This is the front housing of a servo gearbox; it bolts to the machine and carries the output shaft. Take z = 0 at the mounting face, with the output toward minus z.

- Machine: 60 g6 pilot, at most 20 mm long; four M5 screws with 10 mm washers on a 68 mm circle, on the diagonals, put in from behind.
- Shaft seal: 47 mm outside, 7 wide, ending at z = -18.
- Taper bearing cups, both 47 mm: backs at z = 6.25 (opening forward) and z = 21 (opening rearward).
- Steel ring gear: 55.08 mm outside, z = 46 to 66, loaded with 73 N m. Three 2.5 x 8 dowels on a 52.3 mm circle at 90, 210 and 330 degrees back it up and stand 2 mm out of its shoulder.
- Next housing: 55 mm spigot, joint at z = 73, four M4 screws on a 56 mm square.

The shaft sees 1,720 N sideways at z = -34. The unit runs warm and is hosed down. We build 1,500 a year.

The ring gear decides the material. It is held by 0.08 mm of interference, and ductile iron grows with heat almost as steel does; aluminium would let go of half the grip at 60 K. Sand casting over one core gives the hollow shape cheaply at 1,500 a year. Bare iron would rust under the hose, so the outside is painted; the pilot and the mounting face are masked and stay bare.

The body is a 65 mm square with its corners fluted at R15 between two flanges. That leaves about 3.5 mm of wall outside the ring and makes room for the M5 screws and an angled key. Behind the front flange the flutes widen to R18.5, and milled seats leave 6 mm of flange under each washer.

Both cups seat against one land with a 41 mm bore, so the land takes the preload between them. The pilot fits for about 5 mm, between an undercut at the face and a chamfer, and is then eased to 58.5 mm, so it enters easily. The rear flange is 9 mm thick for the M4 threads. Rear seats are bored from the pilot, which keeps the ring in line with the shaft.

The part in CadQuery (millimetres):

```python
"""Output housing."""

import math
import cadquery as cq

DRAFT = 1  # degrees, outside of castings
LEAD = 0.5  # lead-in chamfers
EDGE = 0.3  # broken edges
N7 = 0.02
POINT = 140  # carbide drills
TAPER_30204 = (20, 47, 15.25, 14, 12, 1, 6.3, 14, 13.134, 11.067, -77.809, 87.262)
TAPER_32005 = (25, 47, 15, 15, 11.5, 0.6, 5.2, 19, 15.996, 13.995, -65.17, 74.429)
OUT_FACE = 16
FACE_OVER = 1
OUT_SUN_L = OUT_FACE + 2 * FACE_OVER
OUT_RING_D = 55
OUT_RING_PIN, RING_PIN_CIRCLE, RING_PIN_PROUD, RING_PIN_ANGLES = (2.5, 8), 52.3, 2, (90, 210, 330)  # ISO 8734; they stand in the shoulder, in notches of the ring's foot
FLANGE, FLANGE_CORNER, CORNER_R = 65, 3, 2
FLANGE_T, SEAT_T, SEAT_CUTTER, SEAT_CUTTER_W, SEAT_REACH = 6.5, 6, 40, 4, 5.5  # each seat takes an ISO 7089 M5 washer
SEAT_STOCK = 1.6  # cast on behind the flange's corners
MOUNT_CIRCLE, MOUNT_HOLE = 68, 5.5
PILOT_D, PILOT_FIT_L, PILOT_L, NOSE_D, NOSE_CHAMFER = 60, 8, 18, 58.5, 1.5
PILOT_RELIEF_W, PILOT_RELIEF_DEPTH = 2, 0.4
HOUSING_L, REAR_FLANGE_T = 73, 9
FLUTE_R, POCKET_R, POCKET_END, BLEND = 15, 18.5, 23, 1.5
RIB_W, RIB_HIGH, FLANK_ANGLE = 15, 0.9, 10
SEAM_W, SEAM_HIGH, SEAM_AT, SEAM_END = 1, 0.3, 12, 51  # the mould's parting seam along each side rib
JOINT_SQUARE = 56  # corner screws that hold the next housing
NUT_FACE, NUT_L = -19, 10  # the nut sets the bearings' preload
FRONT_BEARING_AT = NUT_FACE + NUT_L + TAPER_30204[2]  # back of its outer ring
REAR_BEARING_AT, BETWEEN_BEARINGS_D = 21, 41
OUT_STAGE_AT = 57  # middle of the output planets
OUT_RING_END, OUT_RING_L = OUT_STAGE_AT + OUT_SUN_L / 2, 20  # ring and input housing share one bore
OUT_RING_AT = OUT_RING_END - OUT_RING_L
HOUSING_NOSE = (-PILOT_L, [(NOSE_D, -PILOT_FIT_L, NOSE_CHAMFER), (PILOT_D - 0.02, 0, (PILOT_D - 0.02 - NOSE_D) / 2)])  # g6
HOUSING_BORE = (-PILOT_L, [
    (TAPER_30204[1] - N7, FRONT_BEARING_AT, LEAD), (BETWEEN_BEARINGS_D, REAR_BEARING_AT, EDGE, EDGE), (TAPER_32005[1] - N7, OUT_RING_AT, 0, EDGE),
    (OUT_RING_D, HOUSING_L, 0, LEAD)])
PILOT_RELIEF = (PILOT_D - 2 * PILOT_RELIEF_DEPTH, PILOT_D, -PILOT_RELIEF_W, 0)


def tan(degrees):
    return math.tan(math.radians(degrees))


def polar(radius, degrees):
    return radius * math.cos(math.radians(degrees)), radius * math.sin(math.radians(degrees))


DIAGONALS = (45, 135, 225, 315)
MOUNT_HOLES = [polar(MOUNT_CIRCLE / 2, a) for a in DIAGONALS]
RING_PIN_HOLES = [polar(RING_PIN_CIRCLE / 2, a) for a in RING_PIN_ANGLES]
OUT_DOWEL_DEPTH = OUT_RING_PIN[1] - RING_PIN_PROUD + 0.5


def stepped(outline, inside=False):
    """The (radius, z) corners of a turned outline."""
    z, steps = outline
    points, way = [], 1 if inside else -1
    for d, to, *leads in steps:
        first, last = (*leads, 0, 0)[:2]
        for point in ((d / 2 + way * first, z), (d / 2, z + first), (d / 2, to - last), (d / 2 + way * last, to)):
            if not points or math.dist(point, points[-1]) > 1e-6:
                points.append(point)
        z = to
    return points


def turned(*points):
    """A closed half section, revolved about z."""
    return cq.Workplane("XZ").polyline(points).close().revolve(360, (0, 0), (0, 1))


def outside(outline):
    points = stepped(outline)
    return turned((0, points[0][1]), *points, (0, points[-1][1]))


def inside(outline):
    points = stepped(outline, inside=True)
    return turned((0, points[0][1]), *points, (0, points[-1][1]))


def groove(floor, mouth, start, end):
    mouth += math.copysign(0.1, mouth - floor)
    return turned((floor / 2, start), (mouth / 2, start), (mouth / 2, end), (floor / 2, end))


def drilled(d, depth):
    """A blind hole from z = 0 down, with the drill's point."""
    return turned((0, 0), (d / 2, 0), (d / 2, -depth), (0, -depth - d / 2 / tan(POINT / 2)))


def hollow(bar, start, end):
    """A cast hollow in the upper half of the output housing, with drafted and blended ends."""
    rise = FLANGE / 2 * tan(DRAFT)
    between = (
        cq.Workplane("YZ")
        .polyline([(0, start + rise), (FLANGE, start - rise), (FLANGE, end + rise), (0, end - rise)])
        .close()
        .extrude(FLANGE)
    )
    return bar.intersect(between).faces("<Z or >Z").edges().fillet(BLEND)


def housing_body():
    """The output housing as cast: a square bar, fluted at the corners between its two flanges."""
    half, neck = FLANGE / 2, HOUSING_L - REAR_FLANGE_T
    side = half - (half - FLANGE_CORNER) * tan(DRAFT)  # the sides lean in from the parting at y = 0

    flute = cq.Workplane("XY").center(half, half).circle(FLUTE_R).extrude(HOUSING_L)
    pocket = cq.Workplane("XY").center(half, half).circle(POCKET_R).extrude(HOUSING_L)
    flank = (
        cq.Workplane("XY")
        .transformed(rotate=(0, 0, FLANK_ANGLE), offset=(half - RIB_HIGH + 0.2, RIB_W / 2, 0))
        .rect(10, half, centered=False)
        .extrude(HOUSING_L)
        .edges("|Z")
        .fillet(BLEND + 0.3)
    )
    seam = cq.Solid.makeLoft(
        [
            cq.Wire.makePolygon(
                [cq.Vector(*p, z) for p in ((half - 1, 0), (half - 0.05 + high, 0), (half - 0.1, y), (half - 1, y))],
                close=True,
            )
            for z, high, y in (
                (SEAM_AT, 0, SEAM_W / 4),
                (SEAM_AT + SEAM_W, SEAM_HIGH, SEAM_W / 2),
                (SEAM_END - SEAM_W, SEAM_HIGH, SEAM_W / 2),
                (SEAM_END, 0, SEAM_W / 4),
            )
        ],
        True,
    )

    quarter = (
        cq.Workplane("XY")
        .polyline([(0, 0), (half, 0), (side, half - FLANGE_CORNER), (side - FLANGE_CORNER, half), (0, half)])
        .close()
        .extrude(HOUSING_L)
        .edges("|Z")
        .filter(lambda e: e.Center().x > 1 and e.Center().y > 1)
        .fillet(CORNER_R)
        .cut(hollow(flank, FLANGE_T, neck))
        .cut(hollow(flute, POCKET_END - 4 * BLEND, neck))
        .cut(hollow(pocket, SEAT_T + SEAT_STOCK, POCKET_END))
        .union(cq.Workplane(obj=seam))
    )
    return quarter.mirror("YZ", union=True).mirror("XZ", union=True)


# screw seats behind the flange
seats = (
    cq.Workplane("XY", origin=(0, 0, SEAT_T))
    .polarArray(MOUNT_CIRCLE / 2 - SEAT_REACH + SEAT_CUTTER / 2, 45, 360, 4)
    .circle(SEAT_CUTTER / 2)
    .extrude(SEAT_CUTTER_W)
)

housing = (
    housing_body()
    .union(outside(HOUSING_NOSE))
    .cut(groove(*PILOT_RELIEF))
    .cut(inside(HOUSING_BORE))
    .cut(seats)
    .copyWorkplane(cq.Workplane("YX"))
    .pushPoints(MOUNT_HOLES)
    .cskHole(MOUNT_HOLE, MOUNT_HOLE + 2 * EDGE, 90, depth=FLANGE_T)
    .copyWorkplane(cq.Workplane("XY", origin=(0, 0, HOUSING_L)))
    .rect(JOINT_SQUARE, JOINT_SQUARE, forConstruction=True)
    .vertices()
    .hole(4, REAR_FLANGE_T + 1)
)
for x, y in RING_PIN_HOLES:
    housing = housing.cut(drilled(OUT_RING_PIN[0], OUT_DOWEL_DEPTH).translate((x, y, OUT_RING_AT)))

result = housing
```
